- Pressure tube round a plastic sealant cartridge, in a dispensing robot. Heights are from the tube's lower end.
- Cartridge: 47 to 50 mm across; its rear rim reaches 217 mm. It slides in from above.
- Air at up to 7 bar stands all round the cartridge.
- Top: a cap with an M55 x 1 internal thread, 18 mm long, pulls a flat rubber ring on to the tube's rim.
- Bottom: a nose with an M52 x 1 external thread enters by 12 mm. Its O-ring sits between 0 and 2.5 mm and needs a 52.4 mm bore.
- Holder: a clamp of 55 mm bore grips from 97 to 127 mm.
- The head that carries it moves fast, so mass counts.
- One per machine, 300 a year.

The clamp and the cap's thread fix the outside at 55 mm, and the largest cartridge needs a little over 50 mm. Drawn 6061-T6 tube with a 2 mm wall fits between: its 51 mm bore leaves 0.5 mm a side. It is sawn a little long and faced to 221 mm, as the rubber ring needs a turned rim, so the rim stands 4 mm above the cartridge and the cap never presses on plastic.

All the rest is lathe work at the two ends. The upper thread ends in a 3 mm relief, and the lower one has its own. Both leave 1.3 mm of wall, the thinnest place under pressure. At 7 bar the hoop stress there is 0.7 x 52.4 / (2 x 1.3) = 14 MPa, against a yield of about 240 MPa. The nose pulls on its thread with 1.5 kN.

Below the lower thread, the bore for the O-ring opens to 53 mm at the very end, so the ring is squeezed in gradually and not cut. The tube is powder coated black on its outside only, up to the upper relief. Both threads, the rim and the whole bore are masked: a coat of just 0.06 mm adds 4 x 0.06 = 0.24 mm to the upper thread's pitch diameter, and the cap would jam.

The model, in OpenSCAD:

```openscad
// Barrel. Sealed at cap and nose, it holds the pressure; the air stands all round the cartridge, whose wall carries none.

$fn = 96;

// for 300 and 310 ml sealant cartridges, 47 to 50 across
BARREL_D = 55;
BARREL_BORE = 51;
BARREL_L = 221;

// diameter, pitch, reach from the tube's end; the lower thread starts at RELIEF
CAP_THREAD = [55, 1, 18];
NOSE_THREAD = [52, 1, 13];
RELIEF = 3;
THREAD_DEEP = 0.7;
NOSE_GLAND = [52.4, 2.5];

module barrel() {
    r = BARREL_D / 2;
    low = NOSE_THREAD[0] / 2;
    low_l = NOSE_THREAD[2];
    root = r - THREAD_DEEP;
    neck = BARREL_L - CAP_THREAD[2];
    gland = NOSE_GLAND[0] / 2;

    rotate_extrude()
        polygon([
            [r, 0],
            [r, neck - RELIEF],
            [root, neck - RELIEF],
            [root, neck],
            [r, neck],
            [r, BARREL_L - THREAD_DEEP],
            [root, BARREL_L],
            [BARREL_BORE / 2, BARREL_L],
            [BARREL_BORE / 2, low_l + RELIEF],
            [low + 0.2, low_l + RELIEF],
            [low + 0.2, low_l],
            [low, low_l],
            [low, RELIEF],
            // lead-in and bore for the nose's O-ring
            [gland, RELIEF],
            [gland, 0.6],
            [gland + 0.3, 0]
        ]);
}

barrel();
```
